- Hard inner sleeve of a wrench handle, between the steel tang and a soft outer skin moulded over it later.
- Datum: the grip's mouth, x along the handle.
- Tang: 20 mm wide, 7.3 mm thick at the mouth, thinning to about 5 mm at its end, x 79. Each edge has notches 2.2 mm deep at x 14 and 42.
- The tang's end is held during moulding by two 4 mm pins at x 71, 1.2 mm toward the palm.
- Finished grip, skin included: 93.5 mm long, up to 36 mm wide and 18 mm thick.
- Hanging hole: 6.3 mm at x 85.5, 1.8 mm toward the fingers; it must not wear on a steel hook.
- The skin's mould needs firm places on both flat sides to hold the handle and seal against; a second colour should show there.
- Load: 550 N from the palm at x 57, and pulls along the handle.
- Oil, grease; 50,000 a year.

The sleeve must carry the hand's load to the tang without squirming and must not slide off. Polypropylene is stiff enough, stands oil and bonds to a matching soft skin. Injected straight onto the tang, it fills the four notches, which lock it lengthwise with no glue or screw.

On each flat side an oval of 58 × 22 mm rises through the skin's thickness and stands 0.1 mm proud. The skin's mould squeezes it flush, and so holds the handle and seals at the oval's rim. It also shows the second colour. The price is thick plastic under the ovals, which may sink.

Past the tang's end a boss 9.4 mm across lines the middle 9 mm of the hanging hole with about 1.5 mm of hard plastic. The mould's pins leave a 4 mm hole in each side, which the skin can fill. A small flat on the palm side takes the gate, where the skin will cover it.

The model, in CadQuery:

```python
"""Grip core."""

from math import radians, tan
import cadquery as cq

handle_root, handle_angle = (34.7, -29.5), 22.5
on_handle = cq.Location((*handle_root, 0), (0, 0, -handle_angle))
die_draft, edge_r = 7, 2
head_plan = [(8.7, 14.9), (-3, -43.6)]  # the head's corners next to the neck
neck_side, neck_side_r = [(27, 3.7), (95, 3.1), (120, 1.7)], 30
tang_root_x, tang_root_w, neck_r = -5, 20.4, 25  # along the handle
tang_l, tang_end, tang_r = 79, (-8, 11), 3  # its edges end on the finger and the palm side
keys_x, key_l, key_depth = (14, 42), 7, 3.3  # notches forged in both edges, which the grip is moulded into
seat_at, seat_z, seat_d, seat_hole = (71, 1.2), 2.9, 4, 2.5  # a countersunk hole by which the core's mould holds the tang's end
grip_rows = [
    (0, -14.3, 14.3, 7.1), (0.3, -14.7, 14.7, 7.4), (1, -14.8, 14.8, 7.6), (2.5, -14.5, 14.7, 7.6), (5, -13.9, 14.6, 7.7),
    (8.5, -13.3, 14.5, 7.8), (12.5, -12.8, 14.6, 8), (17, -12.9, 14.7, 8.2), (21, -14.7, 14.8, 8.4), (25, -16.3, 15, 8.5),
    (30, -16, 15.3, 8.7), (36, -14.8, 15.9, 8.8), (42, -14.2, 16.6, 8.9), (47, -14.9, 17.2, 9), (52, -16.8, 17.8, 9),
    (57, -17.8, 18.4, 9), (63, -16.8, 18.8, 9), (69, -15.4, 19, 8.9), (75, -14.8, 18.3, 8.7), (80, -15.5, 16.4, 8.4),
    (84, -16.8, 13.8, 7.9), (87.5, -17.2, 10.7, 7.1), (90, -16.2, 7.4, 5.9), (92, -13.8, 3, 4.1), (93.1, -10.8, -1.8, 2.2),
    (93.5, -8.5, -5, 0.9)]
core_rows = [(0, -12.7, 12.7, 6), (15, -11.3, 12.6, 6.2), (25, -12.6, 12.8, 6.3), (42, -11.6, 13.6, 6.5), (57, -13, 15, 6.5),
             (68, -12, 15, 5.8), (75, -11.6, 14.3, 4.7), (79, -12, 13.3, 3.5), (81.5, -12.6, 11.8, 2.3), (87.5, -13.5, 6.5, 2.1),
             (90.5, -11, 1.5, 1.5)]
section = [(0, 0), (0.015, 1.25), (0.05, 0.975), (0.95, 0.975), (0.985, 1.25), (1, 0)]  # shares of a row's width and half thickness
oval_at, oval_l, oval_w, oval_angle, oval_draft = (36.2, 0.5), 58, 22, -2.5, 0.2  # the same oval on the back
oval_proud = 0.1  # the skin's mould seals on the ovals by squeezing them flush
hang_at, hang_d, hang_draft, boss_d, boss_l = (85.5, -1.8), 6.3, 0.2, 9.4, 9
mouth_x, mouth_draft = 0.1, 1  # the mouth's face is formed by both mould halves
gate_at = (62, 14.85)  # a flat on the core's palm side


def frame_plan():
    """The frame's outline on the parting line: the neck, then the tang's finger side and palm side."""
    corners = [(x + ahead, depth) for x in keys_x for ahead, depth in ((-key_l / 2, 0), (0, key_depth), (key_l / 2, 0))]
    points = [(on_handle.inverse * cq.Location((x, y, 0))).toTuple()[0][:2] for x, y in head_plan]
    for side, end in zip((-1, 1), tang_end):
        slope = (end - side * tang_root_w / 2) / (tang_l - tang_root_x)
        for x, depth in [(tang_root_x, 0), *corners, (tang_l, 0)][::-side]:
            points.append((x, end - (tang_l - x) * slope - side * depth))
    return (
        cq.Sketch()
        .polygon([*points, points[0]])
        .vertices(cq.selectors.BoxSelector((0, -20, -1), (tang_l + 1, 20, 1)))
        .fillet(tang_r)
        .reset()
        .vertices(cq.selectors.BoxSelector((tang_root_x - 1, -20, -1), (tang_root_x + 1, 20, 1)))
        .fillet(neck_r)
        .reset()
    )


def frame_forging():
    """The neck and tang of a drop forging parted on Z = 0, along the handle."""
    start, end = neck_side[0][0], neck_side[-1][0]
    crown = (
        cq.Sketch()
        .polygon([(start, -1), *neck_side, (end, -1), (start, -1)])
        .vertices(cq.selectors.NearestToPointSelector((*neck_side[1], 0)))
        .fillet(neck_side_r)
        .reset()
    )
    side = cq.Workplane("XZ", origin=(0, 80, 0)).placeSketch(crown).extrude(160)
    half = (
        cq.Workplane("XY")
        .placeSketch(frame_plan())
        .extrude(8, taper=die_draft)
        .intersect(cq.Workplane(obj=side.val().moved(on_handle.inverse)))
    )
    return (
        half.faces().filter(lambda f: 0.05 < f.normalAt().z < 0.5)
        .edges().filter(lambda e: e.BoundingBox().zmin > 1)
        .fillet(edge_r)
        .mirror("XY", union=True)
    )


def tang_seat():
    """The hole in the tang, its two countersinks, and the holes that the mould's pins leave in the core. The skin fills them."""
    return (
        cq.Workplane("XZ")
        .polyline([(0, 0), (seat_hole / 2, 0), (seat_hole / 2, seat_z - (seat_d - seat_hole) / 2), (seat_d / 2, seat_z),
                   (seat_d / 2, 10), (0, 10)])
        .close()
        .revolve(360, (0, 0, 0), (0, 1, 0))
        .mirror("XY", union=True)
        .translate((*seat_at, 0))
    )


def lofted(rows, ruled=False):
    """A body through full, rounded sections that lean in from the parting plane."""
    wires = []
    for x, y0, y1, z in rows:
        edges = [
            cq.Edge.makeBezier([cq.Vector(x, y0 + along * (y1 - y0), up * side) for along, up in shares])
            for side, shares in ((z, section), (-z, section[::-1]))
        ]
        wires.append(cq.Wire.assembleEdges(edges))
    return cq.Workplane(obj=cq.Solid.makeLoft(wires, ruled))


def core_room():
    """The hard sleeve with its boss."""
    beyond_gate = cq.Workplane("XY").box(200, 10, 40, centered=(True, False, True)).translate((*gate_at, 0))
    boss = (
        cq.Workplane("XY")
        .circle(boss_d / 2)
        .extrude(boss_l / 2, taper=3)
        .mirror("XY", union=True)
        .translate((*hang_at, 0))
    )
    return lofted(core_rows, ruled=True).cut(beyond_gate).union(boss).cut(tang_seat())


def ovals():
    """The two ovals, drawn on through the skin until they stand proud of it."""
    return (
        cq.Workplane("XY")
        .ellipse(oval_l / 2 + oval_draft, oval_w / 2 + oval_draft)
        .workplane(offset=10)
        .ellipse(oval_l / 2, oval_w / 2)
        .loft()
        .rotate((0, 0, 0), (0, 0, 1), oval_angle)
        .translate((*oval_at, 0))
        .intersect(lofted(grip_rows).translate((0, 0, oval_proud)))
        .mirror("XY", union=True)
    )


def core_shape():
    """The outside of the core."""
    hanging_hole = (
        cq.Workplane("XZ")
        .polyline([(0, -10), (hang_d / 2 + hang_draft, -10), (hang_d / 2, 0), (hang_d / 2 + hang_draft, 10), (0, 10)])
        .close()
        .revolve(360, (0, 0, 0), (0, 1, 0))
        .translate((*hang_at, 0))
    )
    lean = 10 * tan(radians(mouth_draft))
    mouth = (  # draft on the mouth's face
        cq.Workplane("XZ", origin=(mouth_x, 20, 0))
        .polyline([(0, 0), (lean, 10), (-1, 10), (-1, -10), (lean, -10)])
        .close()
        .extrude(40)
    )
    return core_room().cut(hanging_hole).cut(mouth).union(ovals())


result = core_shape().cut(frame_forging())
```
